End journal for the swinging shaft of a robot's parking lock; one at each end. Datum: the inner face of the hanger that carries it, outward positive.
- Hanger 3 mm thick, with an acetal bush: bore 14 mm, and a flange 22 mm across whose outer face is at +4.
- Shaft: 16 mm, ending at -0.5. Its end has a counterbore 10 mm across and 6 mm deep, with an M6 thread behind.
- The shaft goes in between fixed hangers.
- Wind pulls the shaft endways with 460 N.
- Slow swings of 80°, a few a day; wet and dusty, no grease.
- 600 a year.

Because the shaft has to drop in between the hangers, its bearings can't be part of it. Each end gets a turned plug that passes through the bush from outside and is bolted to the shaft.

A spigot of 9.96 mm, 5 mm long, centres it in the counterbore, so the bolt carries no side load. The journal is 13.9 mm and runs in the 14 mm bush. It is 4.8 mm long, which puts the disc's face 0.3 mm outside the bush's flange: free to turn, with little end play.

That face takes the wind's pull. 460 N on the flange's ring, 22 mm outside and 14 mm inside, is 2 MPa, which acetal bears. The 24 mm hub behind it backs the loaded ring and gives the bolt's washer a seat. The disc itself is 3 mm thick and 56 mm across.

Stainless 303 turns cleanly in two set-ups and won't rust in a dry-running bush.

The model, in CadQuery:

```python
"""Lock disc. Z points outward from the shaft's end, which lies at -0.5 from the hanger's inner face."""

import cadquery as cq

LOCK_DISC_D = 56
SNUG = 6.2  # close clearance for the M6 bolt; the spigot does the centring

SPIGOT_D = 10
SPIGOT_L = 5
JOURNAL_D, JOURNAL_L, DISC_T, DISC_HUB = 13.9, 4.8, 3, 5

disc = (
    cq.Workplane("XY", origin=(0, 0, -SPIGOT_L))
    .circle((SPIGOT_D - 0.04) / 2)
    .extrude(SPIGOT_L)
    .faces(">Z")
    .workplane()
    .circle(JOURNAL_D / 2)
    .extrude(JOURNAL_L)
    .faces(">Z")
    .workplane()
    .circle(LOCK_DISC_D / 2)
    .extrude(DISC_T)
    .faces(">Z")
    .workplane()
    .circle(24 / 2)
    .extrude(DISC_HUB)
    .faces("<Z or >Z")
    .edges()
    .chamfer(0.5)
    .faces(">Z")
    .workplane()
    .hole(SNUG)
)

result = disc
```
